Roof beams of 25 x 50 mm steel tube, with 1 mm walls and a bore that may be as low as 47.5 mm, are packed as two halves and joined end to end by the customer with this hidden part, 90,000 a year. From the joint and the tube's mid-height, M6 screws enter one side wall 45 mm either way, 11 mm above and below the middle, and the floor 60 mm either way; they are 16 mm long, and at an arch's crown one more M6 screw comes down from above exactly at the joint. The worst joint bends by up to 115 Nm as the roof sags, and rain can get in.

Every screw comes from outside into a closed tube, so this piece must carry the threads as well as the bending.

- **Shape:** a channel folded from 3 mm DC01 sheet, 150 mm long, 47 mm high and 21 mm wide. It enters the smallest bore with 0.5 mm to spare. Its web takes the side screws, its lower flange the floor screws and its upper flange the one at the crown.
- **Threads:** 3 mm gives three pitches of M6, tapped directly.
- **Screw tips:** the floor screws reach up past the lower side screws. The 15 mm between the two rows keeps them from colliding.
- **Load:** in sag the tube ends butt at the top, and the channel carries about 115 Nm / 48 mm = 2.4 kN of pull at the floor. The screws may slip in their clearance holes first, so the joint needs a load test.
- **Process:** progressive die, tapping, zinc plate.

CAD program (OpenSCAD, mm):

```openscad
// Splice channel. Channel inside each beam's joint: it lies on the tube's floor, with its web against the wall at +y.

$fn = 96;

WALL = 1;
BEAM_W = 25;
BEAM_H = 50;
SPLICE_L = 150;
SPLICE_T = 3;
SPLICE_FLANGE = 21;
SPLICE_BEND = 1.5;
SPLICE_H = BEAM_H - 2 * WALL - 1; // slides into a beam tube at the low end of its tolerance
SPLICE_X = 45; // screws
SPLICE_Z = 11;
SPLICE_UNDER = 60;
M6 = 6;

web = BEAM_W / 2 - WALL; // outer face of the web
low = WALL - BEAM_H / 2; // underside of the lower flange
high = low + SPLICE_H; // top of the upper flange
eps = 0.01;

// Rectangle with its two corners at +x rounded
module section(h, r) {
    hull() {
        translate([-SPLICE_FLANGE / 2, -h / 2])
            square([SPLICE_FLANGE - r, h]);
        for (side = [-1, 1])
            translate([SPLICE_FLANGE / 2 - r, side * (h / 2 - r)])
                circle(r = r);
    }
}

module channel() {
    translate([0, web - SPLICE_FLANGE / 2, (low + high) / 2])
        rotate([90, 0, 90])
            linear_extrude(height = SPLICE_L, center = true)
                difference() {
                    section(SPLICE_H, SPLICE_BEND + SPLICE_T);
                    translate([-SPLICE_T, 0])
                        section(SPLICE_H - 2 * SPLICE_T, SPLICE_BEND);
                }
}

module screw_hole() {
    translate([0, 0, -eps])
        cylinder(d = M6, h = SPLICE_T + 2 * eps);
}

difference() {
    channel();

    // Screw holes in the web, in the lower flange and in the upper flange
    for (x = [-SPLICE_X, SPLICE_X], z = [-SPLICE_Z, SPLICE_Z])
        translate([x, web, z])
            rotate([90, 0, 0])
                screw_hole();
    for (x = [-SPLICE_UNDER, SPLICE_UNDER])
        translate([x, 0, low])
            screw_hole();
    translate([0, 0, high - SPLICE_T])
        screw_hole();
}
```
